A prosthetic forearm hangs from an upper-arm cuff by a hinge on each side of the elbow. This part is the hinge's journal and keeps the cuff's strut on. It goes in from outside. Heights are from the outer face of a steel plate on the forearm.
- Below the face: the plate, 0.8 mm thick with a 6.2 mm bore; then a steel nut with a 6.0 mm counterbore 1.3 mm deep, tapped M4 beyond it.
- Above the face: a 0.5 mm washer with an 8.4 mm bore, then the strut, 4.2 mm thick, with a plain bush of 8 mm bore and 4 mm length.
- The strut needs 0.2 to 0.4 mm of end play.
- A cap leaves a room 15 mm across and 3.3 mm high above the strut.
- Radial load: 940 N at worst, with slow swinging through 120 degrees.
- Wet with sweat and rain; 240 a year.

This journal must be clamped hard to the forearm while the strut stays free. I turn it from stainless 303 in one chucking, so that pilot, journal and head run true to each other.

The journal is 7.96 mm across and 5.0 mm long. Washer and strut take 4.7 mm of that, which leaves 0.3 mm of play. A 5.97 mm pilot, 2.0 mm long, passes the plate and stands 1.2 mm deep in the nut, 0.1 mm short of the bottom, so the shoulder and not the pilot takes the clamping.

At 940 N the bush sees 940 / (8 x 4) = 29 MPa and the pilot's ring section about 66 MPa in shear. A 13 mm head, 2 mm thick, retains the strut. It is countersunk for an M4 screw, whose head then lies within it and clears the cap.

The model, in CadQuery:

```python
"""Pivot sleeve. The elbow's journal. It goes in from outside, and its head keeps the strut on.
Z starts at the underside of the head and points inward, to the forearm: the plate's outer face is at Z = 5."""

import cadquery as cq

EAR_FLOOR = 35.3
BOSS_OUT = 45.4
PIVOT_D, PIVOT_BORE, PIVOT_HEAD, PIVOT_SINK, PIVOT_PLAY = 7.96, 4.2, (13, 2), 9.2, 0.2
PILOT_D = 5.97
PILOT_DEEP = 1.3
EAR_PLATE = (6.2, 16, 0.8)  # the screw clamps sleeve, plate and nut metal to metal; the forearm's plastic wall is shut in between plate and nut
HINGE_CAP_H = 4.5
LEAD_IN = 0.3
CAP_FLOOR = BOSS_OUT - HINGE_CAP_H
JOURNAL_FROM, JOURNAL_TO = EAR_FLOOR + EAR_PLATE[2], CAP_FLOOR + PIVOT_PLAY
PILOT_L = EAR_PLATE[2] + PILOT_DEEP - 0.1

sleeve = (
    cq.Workplane("XY")
    .circle(PIVOT_HEAD[0] / 2)
    .extrude(-PIVOT_HEAD[1])
    .faces(">Z")
    .workplane()
    .circle(PIVOT_D / 2)
    .extrude(JOURNAL_TO - JOURNAL_FROM)
    .faces(">Z")
    .workplane()
    .circle(PILOT_D / 2)
    .extrude(PILOT_L)
    .faces(">Z")
    .edges()
    .chamfer(LEAD_IN)
    # sinks the screw's hole from the head's outer face
    .faces("<Z")
    .workplane()
    .cskHole(PIVOT_BORE, PIVOT_SINK, 90)
)

result = sleeve
```
